Each of a drone's four lift motors hangs from the end of a 24 mm tube, and this piece joins the two inside a slim pod; 400 are needed a year. The datum is the motor's axis at its upper face: the tube ends 45 mm inboard and 1.5 mm up, rising inboard at 5°, with an upright 4 mm dowel 14 mm from its end. Four 6 mm spacers stand 10.6 mm off the axis each way, up to 26.5 mm high, on a 2.5 mm metal plate 32 mm wide. A 24 × 10 × 14 mm socket stands on end, its mouth 18 mm inboard and facing outboard, its middle 28 mm to one side and 8 mm up; three 4.5 mm motor leads arrive over the tube, and the pod's shells, up to 96 mm apart inside, need support. The motor gives 103 N upward and 3.5 N·m, and its 72 mm bell turns about the same axis, from 6 mm under the datum downward.

A sloping socket, upright columns and the inside of a curved pod have to meet in little room. Sintered PA12 builds all three together, hollow where nothing is loaded.

The tube enters for about 72 mm. About the socket's middle the thrust makes 103 N × 81 mm = 8.3 N·m, which this length turns into modest side forces. The bore is 24.3 mm for adhesive, and the dowel fixes the angle.

From the socket two upright webs, 1.6 mm thick, run out to four 10 mm columns. With a 2.5 mm floor below and a strip above they form a box beam. The floor rests on the metal plate, so thrust is spread over it. The spacers pass through 6.2 mm bores and the screws never squeeze the nylon.

A collar at the neck, the upper strip and a keel carry the shells. A channel 14.4 mm wide over the tube admits the leads, and a side pocket holds the socket. The tube's end of the part and the keel stop 5 mm short of the bell, but the pocket's underside passes only 0.6 mm above it: once screwed on, each motor is turned by hand to see that it runs free.

The part in build123d (millimetres):

```python
"""Motor mount. The datum, the motor's axis at its upper face, is (0, 0, 240); inboard is -x."""

import math
from bisect import bisect
from functools import cache
from itertools import accumulate
from build123d import *

CUT, KEEP = Mode.SUBTRACT, Mode.INTERSECT
BOOM_WALL = 1
GLUE = 0.15  # bond line
SEAM = 0.09  # from a parting to the rim of each half
STRIP = 0.5
BOOM_STRIP = 10
BOOM_ROOM = BOOM_WALL + GLUE
DRAFT = 1.5
THIN_WALL = 1.2
SPIGOT = 12
ROTOR_X = 535
BOOM_NECK = 430
STEM = [(-430, 14.5, 232, 268), (-290, 14.5, 243, 279), (-258, 14.5, 246, 285), (-228, 14.5, 249, 299), (-170, 14.5, 253, 308), (40, 14.5, 254, 312),
        (75, 14.5, 254, 308), (95, 14.5, 254, 300), (120, 14.5, 254, 292), (170, 14.5, 252, 288), (290, 14.5, 243, 279), (430, 14.5, 232, 268)]
POD = [(-105, 14.5, 232, 268), (-85, 19, 230, 267), (-55, 36, 225, 267), (-25, 47, 222, 267), (0, 49, 221, 266), (25, 46, 221, 264),
       (50, 37, 221, 259), (75, 22, 224, 251), (88, 11, 229, 244), (93, 3, 234, 239)]  # about the motor's axis
BOOM = [*((-ROTOR_X - x, *size) for x, *size in POD[:0:-1]), *STEM, *((ROTOR_X + x, *size) for x, *size in POD[1:])]
BOOM_FULLNESS = 2.5
BOOM_TUBE = (24, 21)
BOOM_Z = 270
BOOM_KNEE = 164
BOOM_DROOP = 5
BOOM_TUBE_END = 490
DOWEL, DOWEL_FROM_END = (4, 30), 14  # clocks each pod on the tube
MOTOR_Z = 240
MOTOR_D = 72
MOTOR_PCD = 30
MOTOR_WELL = MOTOR_D + 4
MOTOR_PLATE = (48, 32, 2.5)
MOTOR_SPACER = (6, 4.2)
POD_PLUG_AT = (-18, 28.3, 248)
PHASE_PLUG = (24, 10, 14)
CUP = 5


def steps(a, b, count):
    return [a + (b - a) * k / count for k in range(count + 1)]


@cache
def slopes(rows):
    rates = [[(v - u) / (b[0] - a[0]) for u, v in zip(a[1:], b[1:])] for a, b in zip(rows, rows[1:])]
    return [[2 * p * q / (p + q) if p * q > 0 else 0 for p, q in zip(before, after)] for before, after in zip(rates[:1] + rates, rates + rates[-1:])]


def through(rows, x):
    """The row at x, on curves that pass through the rows and never overshoot them."""
    k = min(max(bisect(rows, x, key=lambda row: row[0]) - 1, 0), len(rows) - 2)
    h = rows[k + 1][0] - rows[k][0]
    t, slope = (x - rows[k][0]) / h, slopes(tuple(rows))
    if not 0 <= t <= 1:
        return [a + t * (b - a) for a, b in zip(rows[k][1:], rows[k + 1][1:])]
    return [(1 - t) ** 2 * ((1 + 2 * t) * a + t * h * p) + t * t * ((3 - 2 * t) * b + (t - 1) * h * q) for a, b, p, q in zip(rows[k][1:], rows[k + 1][1:], slope[k], slope[k + 1])]


def evenly(rows, a, b, step):
    """Stations from a to b at even distances along the outline: a loft through uneven sections bulges."""
    fine = steps(a, b, 400)
    sizes = [through(rows, x) for x in fine]
    run = [0, *accumulate(math.hypot(fine[1] - fine[0], max(abs(v - u) for u, v in zip(p, q))) for p, q in zip(sizes, sizes[1:]))]
    table = list(zip(run, fine))
    return [through(table, s)[0] for s in steps(0, run[-1], max(round(run[-1] / step), 3))]


def closed(*edges):
    """A closed wire of curves in order, with straight lines across the gaps between them."""
    gaps = [Edge.make_line(a @ 1, b @ 0) for a, b in zip(edges, edges[1:] + edges[:1]) if (a @ 1 - b @ 0).length > 1e-4]
    return Wire([*edges, *gaps])


def crossing(rising, low, high):
    """Where a function passes zero, from below at low to above at high."""
    for _ in range(22):
        middle = (low + high) / 2
        low, high = (middle, high) if rising(middle) < 0 else (low, middle)
    return low


def curve(points):
    return Edge.make_spline(list(points), parameters=list(range(len(points))))


def block(x0, x1, y0, y1, z0, z1, at=Location()):
    return at * Solid.make_box(x1 - x0, y1 - y0, z1 - z0, Plane((x0, y0, z0)))


def rod(start, end, d, at=Location()):
    start, end = Vector(start), Vector(end)
    return at * Solid.make_cylinder(d / 2, (end - start).length, Plane(start, z_dir=end - start))


def slab(x0, x1, y0, y1, z0, z1, radius, at=Location()):
    """A block with its upright edges rounded."""
    face = Face(Wire.make_polygon([(x0, y0, z0), (x1, y0, z0), (x1, y1, z0), (x0, y1, z0)]))
    return at * Solid.extrude(face.fillet_2d(radius, face.vertices()), (0, 0, z1 - z0))


def facing(origin, z, x=None):
    return Location(Plane(Vector(origin), x_dir=x, z_dir=z))


class Body:
    """A streamlined body along x: rows of half width, bottom and top; its halves part at y = 0."""

    def __init__(self, rows, fullness, step):
        self.rows, self.n, self.step = rows, fullness, step

    def _skin(self, x, angle):
        half, low, high = through(self.rows, x)
        reach = (abs(math.sin(angle)) ** self.n + abs(math.cos(angle)) ** self.n) ** (-1 / self.n)
        y = half * reach * math.sin(angle)
        return Vector(x, y, (low + high) / 2 - ((high - low) / 2 - math.tan(math.radians(DRAFT)) * y) * reach * math.cos(angle))

    def point(self, x, angle, inset=0.0):
        """On the left flank, at an angle from the keel, so far under the skin."""
        around = self._skin(x, angle + 0.01) - self._skin(x, angle - 0.01)
        inward = Vector(0, -around.Z, around.Y).normalized()
        taper = (self._skin(x + 1, angle) - self._skin(x - 1, angle)).dot(inward) / 2
        p = self._skin(x, angle) + inward * inset * math.hypot(1, taper)
        return Vector(x, p.Y if 0.001 < angle < math.pi - 0.001 else 0, p.Z)

    def seat(self, x, angle):
        """A place on the left flank, z out."""
        along, around = self._skin(x + 1, angle) - self._skin(x - 1, angle), self._skin(x, angle + 0.01) - self._skin(x, angle - 0.01)
        return facing(self._skin(x, angle), around.cross(along), along)

    def beam(self, x, z, inset):
        """Half the width at that height."""
        return self.point(x, crossing(lambda angle: self.point(x, angle, inset).Z - z, 0, math.pi), inset).Y

    def distance(self, point):
        """Of a point from the skin; negative inside."""
        def size(x, y, z):
            half, low, high = through(self.rows, x)
            return (abs(y / half) ** self.n + abs((z - (low + high) / 2) / ((high - low) / 2 - math.tan(math.radians(DRAFT)) * abs(y))) ** self.n) ** (1 / self.n)
        x, y, z = point
        here = size(x, y, z)
        return (here - 1) * 0.01 / math.hypot(size(x + 0.01, y, z) - here, size(x, y + 0.01, z) - here, size(x, y, z + 0.01) - here)

    def flank(self, x, inset=0.0, side=1, down=False, seam=0.0):
        points = [self.point(x, a, inset) for a in steps(0, math.pi, 14)]
        lean = math.tan(math.radians(DRAFT))
        ways = [Vector(0, side, lean) * (points[1] - points[0]).length, Vector(0, -side, lean) * (points[-1] - points[-2]).length]
        points = [Vector(p.X, side * max(p.Y, seam), p.Z) for p in points]
        if down:
            points, ways = points[::-1], [-ways[1], -ways[0]]
        return Edge.make_spline(points, ways, parameters=list(range(15)), scale=False)

    def ring(self, x, inset=0.0):
        return closed(self.flank(x, inset), self.flank(x, inset, -1, True))

    def stations(self, x0, x1):
        return evenly(self.rows, x0, x1, self.step)

    def solid(self, x0, x1, inset=0.0):
        return Solid.make_loft([self.ring(x, inset) for x in self.stations(x0, x1)])

    def half(self, x0, x1):
        return Solid.make_loft([closed(self.flank(x, seam=SEAM)) for x in self.stations(x0, x1)])

    def half_shell(self, x0, x1, wall):
        return Solid.make_loft([closed(self.flank(x, seam=SEAM), self.flank(x, wall, down=True, seam=SEAM)) for x in self.stations(x0, x1)])

    def strip(self, x0, x1, crest, width, inset):
        """What laps the keel's or the crest's seam from inside."""
        def across(x, depth):
            reach = math.atan(width / 2 / through(self.rows, x)[0])
            points = [(a, self.point(x, abs(crest * math.pi - abs(a)), depth)) for a in steps(-reach, reach, 4)]
            return [Vector(x, math.copysign(p.Y, a), p.Z) for a, p in points]
        return Solid.make_loft([closed(curve(across(x, inset)), curve(across(x, inset + STRIP)[::-1])) for x in self.stations(x0, x1)])


pod = Body([(x - ROTOR_X, *size) for x, *size in BOOM], BOOM_FULLNESS, 7)
POD_PLUG = facing(POD_PLUG_AT, (1, 0, 0), (0, 0, 1))
square = lambda radius: [(radius * math.cos(a), radius * math.sin(a)) for a in (math.radians(45 + 90 * k) for k in range(4))]
MOTOR_HOLES = square(MOTOR_PCD / 2)


def plug_room(place, size, z0, z1, wall=GLUE):
    return slab(-size[0] / 2 - wall, size[0] / 2 + wall, -size[1] / 2 - wall, size[1] / 2 + wall, z0, z1, 3 + wall, place)


def boom_axis(x):
    return Vector(x, 0, BOOM_Z - max(abs(x) - BOOM_KNEE, 0) * math.tan(math.radians(BOOM_DROOP)))


BOOM_WAY = (boom_axis(BOOM_TUBE_END) - boom_axis(BOOM_KNEE)).normalized()
DOWEL_AT = facing(boom_axis(BOOM_TUBE_END) - BOOM_WAY * DOWEL_FROM_END, BOOM_WAY.cross(Vector(0, 1, 0)), BOOM_WAY)  # on the tube's axis: x outward, z up
TO_POD = Pos(-ROTOR_X, 0, 0)


@cache
def make_motor_mount():
    # Inside the pod, drawn about the motor's axis with the nose toward +x. A box beam runs from the tube's socket to the motor's four columns;
    # a collar at the neck, a strip under the crest and a keel carry the shells
    neck, floor = POD[0][0], MOTOR_Z + MOTOR_PLATE[2] + GLUE
    column, half, dowel = MOTOR_HOLES[0][0], MOTOR_PLATE[1] / 2, TO_POD * DOWEL_AT
    on_axis = lambda x: boom_axis(x) - Vector(ROTOR_X, 0, 0)
    with BuildPart() as strips:
        add([block(neck, -42, -BOOM_STRIP / 2, BOOM_STRIP / 2, 200, 280), block(-55, half, -half, half, 255, 280)])
        add(pod.solid(neck - 1, 2 * half + 1, BOOM_ROOM + THIN_WALL), mode=CUT)
    with BuildPart() as frame:
        add([strips.part, block(neck, -42, -BOOM_STRIP / 2, BOOM_STRIP / 2, 200, MOTOR_Z)])
        add([block(neck - SPIGOT, neck + 2, -20, 20, 200, 280), rod(on_axis(BOOM_NECK - 5), on_axis(BOOM_TUBE_END + 4), BOOM_TUBE[0] + 4)])
        add([rod((x, y, floor), (x, y, 280), 10) for x, y in MOTOR_HOLES])
        add([block(-55, column, y - 0.8, y + 0.8, floor, 280) for y in (-column, column)] + [block(-42, half, -half, half, floor, floor + 2.5)])
        add([rod((0, 0, -40), (0, 0, 17), 8, dowel), plug_room(POD_PLUG, PHASE_PLUG, -PHASE_PLUG[2], -2, 1.4), block(-31, -21, column, POD_PLUG_AT[1], floor, floor + 2.5)])
    with BuildPart() as part:
        add(pod.solid(neck - SPIGOT, 2 * half, BOOM_ROOM))
        add(frame.part, mode=KEEP)
        add([rod((0, 0, 200), (0, 0, MOTOR_Z - 6), MOTOR_WELL + 2), rod(on_axis(BOOM_NECK - 20), on_axis(BOOM_TUBE_END + 0.2), BOOM_TUBE[0] + 2 * GLUE)], mode=CUT)
        add([block(-70, -10, -7.2, 7.2, 0, 17.3, dowel), rod((0, 0, -40), (0, 0, DOWEL[1] / 2), DOWEL[0] + 0.1, dowel)], mode=CUT)  # the leads come in over the tube
        add([plug_room(POD_PLUG, PHASE_PLUG, -PHASE_PLUG[2] - CUP - 2, 1), *(rod((x, y, 230), (x, y, 280), MOTOR_SPACER[0] + 0.2) for x, y in MOTOR_HOLES)], mode=CUT)
    return part.part


result = make_motor_mount()
```
